- Spans the turning end of a drive. In one drive it guides cables into the hollow shaft; in the other it keeps a slip ring's case from turning.
- Datum: a flat ring round the shaft, which doesn't turn, with M5 screws available at radius 101 on opposite sides.
- Turning below it: a vane whose tip reaches radius 80, with screw heads up to 16 mm above the datum.
- Cables: a bundle through a grommet that needs a 24 mm hole on the axis; its groove is 2 mm wide.
- Slip ring: case 43 across, ending 15 above the datum. A 3 mm pin stands on it at radius 18 and goes through a grommet for a 6 mm hole. Friction is under 0.5 N m.
- A closed cap leaves 50 mm of height and 252 mm of width.
- 24 a year, indoors.

Nothing may touch what turns underneath, so the shape is a hat: two feet, two legs and a flat crown. The legs stand 166 mm apart inside, 3 mm outside the vane's tip on each side. The crown's underside is 18 mm up, 2 mm over the screw heads and 3 mm over the slip ring's case.

The load is small. Friction of 0.5 N m at 18 mm gives 28 N on the pin, so a strap of 2 mm sheet, 36 mm wide, is ample. DC01 steel takes the 2 mm bend radius easily and is zinc plated.

One blank serves both drives: a 24 mm hole in the centre for the cables' grommet, and a 6 mm hole beside it for the pin's. The pin stands in rubber, so the slip ring's case can float and its small bearings aren't forced. It is laser cut and bent four times, with no tool of its own.

CAD program (CadQuery, mm):

```python
"""Cable bridge."""

import cadquery as cq

CLEARANCE = {3: 3.4, 4: 4.5, 5: 5.5, 6: 6.6, 8: 9, 10: 11, 12: 13.5, 16: 18}

SHEET_T, BEND_R = 2, 2
BRIDGE_W, BRIDGE_SPAN, BRIDGE_FEET, BRIDGE_RISE, BRIDGE_EYE = 36, 166, 218, 18, 24  # strap that guides the cables and keeps the slip ring's case still
BRIDGE_AT = [(202 / 2, 0), (-202 / 2, 0)]
SLIP_PIN_X = 18


def hat_piece(width, span, feet, rise):
    """A strap bent to a hat: span and rise inside it, feet over all."""
    t, r = SHEET_T, BEND_R
    return (
        cq.Workplane("XZ")
        .moveTo(0, rise + t)
        .lineTo(span / 2 - r, rise + t)
        .tangentArcPoint((span / 2 + t, rise - r), relative=False)
        .lineTo(span / 2 + t, t + r)
        .tangentArcPoint((span / 2 + t + r, t), relative=False)
        .lineTo(feet / 2, t)
        .lineTo(feet / 2, 0)
        .lineTo(span / 2 + t + r, 0)
        .tangentArcPoint((span / 2, t + r), relative=False)
        .lineTo(span / 2, rise - r)
        .tangentArcPoint((span / 2 - r, rise), relative=False)
        .lineTo(0, rise)
        .mirrorY()
        .extrude(width / 2, both=True)
    )


result = (
    hat_piece(BRIDGE_W, BRIDGE_SPAN, BRIDGE_FEET, BRIDGE_RISE)
    .copyWorkplane(cq.Workplane("XY", origin=(0, 0, BRIDGE_RISE + SHEET_T)))
    .pushPoints([(0, 0)])
    .hole(BRIDGE_EYE)
    .pushPoints(BRIDGE_AT)
    .hole(CLEARANCE[5])
    .pushPoints([(SLIP_PIN_X, 0)])
    .hole(6)
)
```
